Base frame of a hospital robot, 137 kg loaded. Datum: floor under its centre, x along travel, z up.
- Castors at (±192, ±137), mounting faces at z 96, each on four M6 studs pressed into the frame, 56 × 44 apart; up to 460 N each, 20 mm off the swivel.
- Wheels 170 × 45 at y ±148, axles at z 85, ±12 mm travel. They leave downward with their 50 mm hub bosses (y 106 to 182) and 56 × 28 clamps at y ±90.
- Suspension posts at (±55, ±90), 8 mm pilots, feet at z 36.
- Battery 168 × 120, central, low; underside of the frame at least 30 mm above the ground.
- Pillars, M5, at (±140, ±128), feet at z 100.
- M4: guards (±100, ±128 and ±172); stays (−29 and −45, −190) and the same turned 180°; panel (129 and 145, −157).
- End brackets, on M6 studs pressed into the frame (±208, ±34).
- Free for leads and contacts: beyond x ±234 within y ±68.
- Cover inside: 513 × 403, corners R56.

300 a year.

The battery wants to be low, while the castors need 96 mm under their plates. One folded sheet gives both: a floor at 32 to 36 mm and a ledge at 96 to 100 mm at each end, joined by upright walls at x ±110. At 300 a year, laser cutting and four bends need no special tool.

I take 4 mm mild steel. A castor's 460 N acts about 100 mm from the wall; over half the ledge's width that is 46,000 / 525 = 88 MPa. Four millimetres also holds tapped M4 threads for guards and panel. The guards' eight holes end only 4 mm from the bends, which would pull them out of round, so they are drilled and tapped after bending.

Each wheel opening is three cut-outs in one: 176 × 59 for the tyre, 54 wide for the hub boss and 62 wide for the clamp, so the whole drive drops out. The posts' 8 mm holes are reamed, because they set the wheels' alignment. Notches 144 mm wide at both ends clear leads and contacts. The plan is 504 × 394 mm with 52 mm corners, and the cut edges are brushed to R0.3.

CAD program (CadQuery, mm):

```python
"""Chassis. A folded pan: a low well for battery and drives, and a ledge over the casters at each end. Wheels and casters come off from below. Here z 0 is the pan's underside, 32 mm above the ground."""

import cadquery as cq

CORNER_X, CORNER_Y = 200, 145
EDGE_BREAK = 0.3  # radius that is brushed onto the cut edges of sheet that is too large or too limp to tumble
CLEAR = {3: 3.4, 4: 4.5, 5: 5.5, 6: 6.6, 8: 9}
STAY_X = -37
CONTACT_L = 118
CHASSIS_Z, CHASSIS_T, CHASSIS_R, WELL_X, LEDGE_Z = 32, 4, 52, 110, 96
PILLAR_X = 140
PILLAR_Y = 128
STAY_FOOT_Y, STAY_FOOT_PITCH = 190, 16
END_STAY_STUD = (208, 34)
GUARD_Y = 150
GUARD_SCREW = (100, 22)
CASTER_X, CASTER_Y = 192, 137  # the swivels stand as far out as the wheels can swing inside the shell
CASTER_GRID = (56, 44)
WHEEL_D = 170
WHEEL_W = 45
WHEEL_Y = 148
HUB_BOSS = 50
HUB_END = 34
FLATS_Z = -44
CARRIER_W = 28
CLAMP_L = 56
GUIDE_X = 55
PILOT_D = 8
GUIDE_Y = WHEEL_Y + FLATS_Z - CARRIER_W / 2
BATTERY = (168, 120, 256)
SERVICE_X = 123
SERVICE_Y = -173
SERVICE_SCREWS = [(6, 16), (22, 16)]


def four(x, y):
    return [(x, y), (-x, y), (-x, -y), (x, -y)]


def grid(centre, pitch):
    return [(centre[0] + x, centre[1] + y) for x, y in four(pitch[0] / 2, pitch[1] / 2)]


def cut_edges(sheet, t, bend_l):
    """The square edges that the laser leaves along both faces of a sheet; those across its thickness and the bend lines are left out."""
    return sheet.edges().filter(lambda e: abs(e.Length() - t) > 0.05 and e.Length() < bend_l - 1)


def holes(points, d):
    """Holes right through along z."""
    return cq.Workplane("XY").pushPoints(points).circle(d / 2).extrude(h + CHASSIS_T)


def block(l, w, z0, z1, centre, r):
    """A rectangular pad or pocket between two heights."""
    return (
        cq.Workplane("XY")
        .box(l, w, z1 - z0, centered=(True, True, False))
        .edges("|Z")
        .fillet(r)
        .translate((centre[0], centre[1], z0))
    )


CASTER_STUDS = [p for centre in four(CASTER_X, CASTER_Y) for p in grid(centre, CASTER_GRID)]
END_STAY_STUDS = four(*END_STAY_STUD)
STAY_FOOT_SCREWS = [(s * (STAY_X + t * STAY_FOOT_PITCH / 2), -s * STAY_FOOT_Y) for s in (1, -1) for t in (1, -1)]
GUARD_SCREWS = [(x, s * GUARD_Y + y) for s in (1, -1) for x, y in four(*GUARD_SCREW)]
SERVICE_PLACES = [(SERVICE_X + x, SERVICE_Y + y) for x, y in SERVICE_SCREWS]
WHEEL_WELL_Y, WHEEL_WELL_W = WHEEL_Y - 3, WHEEL_W + 14
as_cut = False

h, reach = LEDGE_Z - CHASSIS_Z, CORNER_X + CHASSIS_R
half_w = CORNER_Y + CHASSIS_R
path = [(reach, h), (WELL_X + CHASSIS_T, h), (WELL_X + CHASSIS_T, 0), (-WELL_X - CHASSIS_T, 0), (-WELL_X - CHASSIS_T, h), (-reach, h)]
upper = [
    (-reach, h + CHASSIS_T),
    (-WELL_X, h + CHASSIS_T),
    (-WELL_X, CHASSIS_T),
    (WELL_X, CHASSIS_T),
    (WELL_X, h + CHASSIS_T),
    (reach, h + CHASSIS_T),
]
chassis = cq.Workplane("XZ").polyline(path + upper).close().extrude(half_w, both=True)

# inside of the bends, then outside
chassis = (
    chassis.edges("|Y")
    .filter(lambda e: abs(e.Center().x) < reach - 1 and 1 < e.Center().z < h + 1)
    .fillet(CHASSIS_T)
)
chassis = (
    chassis.edges("|Y")
    .filter(lambda e: abs(e.Center().x) < reach - 1 and not 1 < e.Center().z < h + 1)
    .fillet(2 * CHASSIS_T)
)

# corners of the robot's plan outline
chassis = chassis.edges("|Z and (>X or <X)").fillet(CHASSIS_R)

for s in (1, -1):
    chassis = (
        chassis
        .cut(block(WHEEL_D + 6, WHEEL_WELL_W, 0, CHASSIS_T, (0, s * WHEEL_WELL_Y), r=6))
        .cut(block(CLAMP_L + 6, 2 * (GUIDE_Y - BATTERY[1] / 2 - 1) + 12, 0, CHASSIS_T, (0, s * (GUIDE_Y + 6)), r=4))
        .cut(block(HUB_BOSS + 4, 2 * HUB_END + 4, 0, CHASSIS_T, (0, s * WHEEL_Y), r=2))
        .cut(block(40, CONTACT_L + 26, h, h + CHASSIS_T, (s * reach, 0), r=6))
    )

# the edges are broken before the holes are made, so the holes stay sharp
if not as_cut:
    chassis = cut_edges(chassis, CHASSIS_T, 2 * half_w).fillet(EDGE_BREAK)

chassis = (
    chassis
    .cut(holes(CASTER_STUDS + END_STAY_STUDS, 6))
    .cut(holes(four(GUIDE_X, GUIDE_Y), PILOT_D))
    .cut(holes(four(PILLAR_X, PILLAR_Y), CLEAR[5]))
    .cut(holes(STAY_FOOT_SCREWS, CLEAR[4]))
    .cut(holes(GUARD_SCREWS + SERVICE_PLACES, 4))
)

result = chassis
```
